In a small humanoid, each arm swings on a servo set between the front and rear plates of a shoulder box. This part ties servo to plates, and keeps the arm's tilting moment off the servo's output. Either shoulder must accept it; six are needed a year.

From the output axis and the servo's mid-plane, in mm: x rearward, y up, z outward.

- Servo: case x=−10.5 to 30.5, y=±10.5, face z=14.25; M2 threads at (−8.5,±8.5), (28.5,±8.5). Screw heads are 4 wide, 1.6 high.
- Output horn: 16 diameter, z=16–20, turning 135° each way.
- Arm flange: 30 diameter, with two flats 25.5 apart, turning with the horn; its inner face lies at z=18. Wanted play: 0.05–0.1, set by foils between horn and arm, in steps of 0.05 and up to 1 in all; z=18 counts 0.5 of them.
- Plates: inner faces x=−18.8 and 46, ending at z=14; 2 mm tapping screws at y=±8.25, z=11.5.
- Load: 1.37 N·m tilting the flange over its round sides.

The tilting moment decides the shape. A ring of 31 mm diameter stands under the arm's flange, so 1.37 N·m becomes 91 N at 15 mm radius, pressing on the frame, and a like pull along the output. The horn runs in the ring's 16.1 mm bore.

I print the frame in PA12 and mill only the ring's face, at z 17.9, and its bore, as printing alone cannot hold 0.1 mm of play. Both are printed with 0.5 mm left on for the cutter, which the program doesn't show. Servo, horn and arm scatter in height too, so it is the foils that bring the play under the flange to 0.05–0.1 mm at assembly.

A 2 mm plate lies on the servo's face. Two of the four servo screws fall inside the ring, so their heads are sunk onto 1.5 mm of nylon and end 0.55 mm below the running face. Blocks 8 mm deep at both ends reach inward behind the plates and take the tapping screws in pilot holes 6 mm deep.

The frame is symmetrical about the servo's centre line, so one design fits left and right. The 2.2 mm servo holes leave little for scatter over 41 mm; one that binds is drilled to 2.4. They still let the frame shift by 0.1 mm or more, and the horn has only 0.05 mm a side in its bore, so the horn goes on first and centres the ring before the servo screws are drawn tight.

The part in build123d (millimetres):

```python
"""Shoulder frame. Lies on the pitch servo's face. Its ring is the shoulder's bearing: the horn runs in the bore, the arm's flange on the face."""

import math
from build123d import *

CLEAR_M2 = 2.2
PILOT_2 = 1.6
SERVO_L = 41
NOSE = 10.5
SERVO_MID = SERVO_L / 2 - NOSE
FACE = 14.25
CORNER_PITCH_L, CORNER_PITCH_W = 37, 17  # Kondo KRS-2500 case holes, M2
CORNERS = [(SERVO_MID + i * CORNER_PITCH_L / 2, j * CORNER_PITCH_W / 2) for i in (-1, 1) for j in (-1, 1)]
SEAT = 1.75
HORN_D = 16
HORN_T = 4
HORN_BORE = HORN_D + 0.1  # where a horn's rim runs or is centred
HORN_OUT = FACE + SEAT + HORN_T
HORN_EDGE = 0.3
YOKE_REACH = 26
SHOULDER_SINK = 2
HEAD_HOLE_M2 = 4.4
SHOULDER_TOP = 176
BOX_FRONT, BOX_BACK = -18.8, 46  # inside of the shoulder box
SHOULDER_Z, SHOULDER_X, RING_D, FRAME_T = 164, 75, 31, 2
RING_PLAY, RING_SCREW_SEAT = 0.1, 1.5  # under the turning flange; the nylon under the two screws that are sunk in the ring
RING_TOP = HORN_OUT - SHOULDER_SINK - RING_PLAY
SHOULDER_SERVO_X = SHOULDER_X - YOKE_REACH + SHOULDER_SINK - HORN_OUT
FRAME_SCREW_X, FRAME_SCREW_Z = 42.5, 8.25


def across(axis, at):
    """The sketch plane square to an axis: its coordinates are (y, z), (x, z) or (x, y)."""
    return {"x": Plane.YZ.offset(at), "y": Plane.XZ.offset(-at), "z": Plane.XY.offset(at)}[axis]


AXES = {"x": Vector(1, 0, 0), "y": Vector(0, 1, 0), "z": Vector(0, 0, 1)}


def outline(corners, plane=Plane.XY):
    """A polygon through (u, v) or (u, v, radius) corners."""
    with BuildSketch(plane) as sketch:
        Polygon(*[c[:2] for c in corners], align=None)
        for u, v, *radius in corners:
            if radius and radius[0]:
                fillet(sketch.vertices().sort_by_distance((u, v, 0))[0], radius[0])
    return sketch.sketch


def box(u0, u1, v0, v1, radius=0):
    return [(u0, v0, radius), (u1, v0, radius), (u1, v1, radius), (u0, v1, radius)]


def pad(axis, start, end, corners, mode=Mode.ADD):
    extrude(outline(corners, across(axis, min(start, end))), abs(end - start), dir=AXES[axis], mode=mode)


def pocket(axis, start, end, corners):
    pad(axis, start, end, corners, Mode.SUBTRACT)


def bosses(axis, start, end, d, spots=((0, 0),), mode=Mode.ADD):
    with BuildSketch(across(axis, min(start, end))) as sketch:
        with Locations(*spots):
            Circle(d / 2)
    extrude(sketch.sketch, abs(end - start), dir=AXES[axis], mode=mode)


def holes(axis, start, end, d, spots=((0, 0),)):
    bosses(axis, start, end, d, spots, Mode.SUBTRACT)


def turned(profile, mode=Mode.ADD):
    """Revolves (radius, z) corners about z."""
    revolve(outline(profile, Plane.XZ), Axis.Z, mode=mode)


half, face, z = SHOULDER_TOP - SHOULDER_Z, FACE + FRAME_T, FRAME_SCREW_X - SHOULDER_SERVO_X
screws, bore = [(j * FRAME_SCREW_Z, z) for j in (-1, 1)], HORN_BORE / 2
with BuildPart() as frame:
    pad("z", FACE, face, box(BOX_FRONT, BOX_BACK, -half, half))
    turned([(0, FACE), (RING_D / 2, FACE), (RING_D / 2, RING_TOP, 0.5), (0, RING_TOP)])
    for end, inner in ((BOX_FRONT, -NOSE - 0.3), (BOX_BACK, BOX_BACK - 8)):
        pad("x", end, inner, box(-half, half, z - 3, FACE))
        holes("x", end, end + math.copysign(6, -end), PILOT_2, screws)
    turned([(0, FACE), (bore, FACE), (bore, RING_TOP - HORN_EDGE), (bore + HORN_EDGE, RING_TOP), (0, RING_TOP)], Mode.SUBTRACT)
    holes("z", FACE, face, CLEAR_M2, CORNERS)
    holes("z", FACE + RING_SCREW_SEAT, RING_TOP, HEAD_HOLE_M2, CORNERS[:2])
    pocket("z", face - 1, face, box(17.5, 25, -8, 8, 1.5))

result = frame.part
```
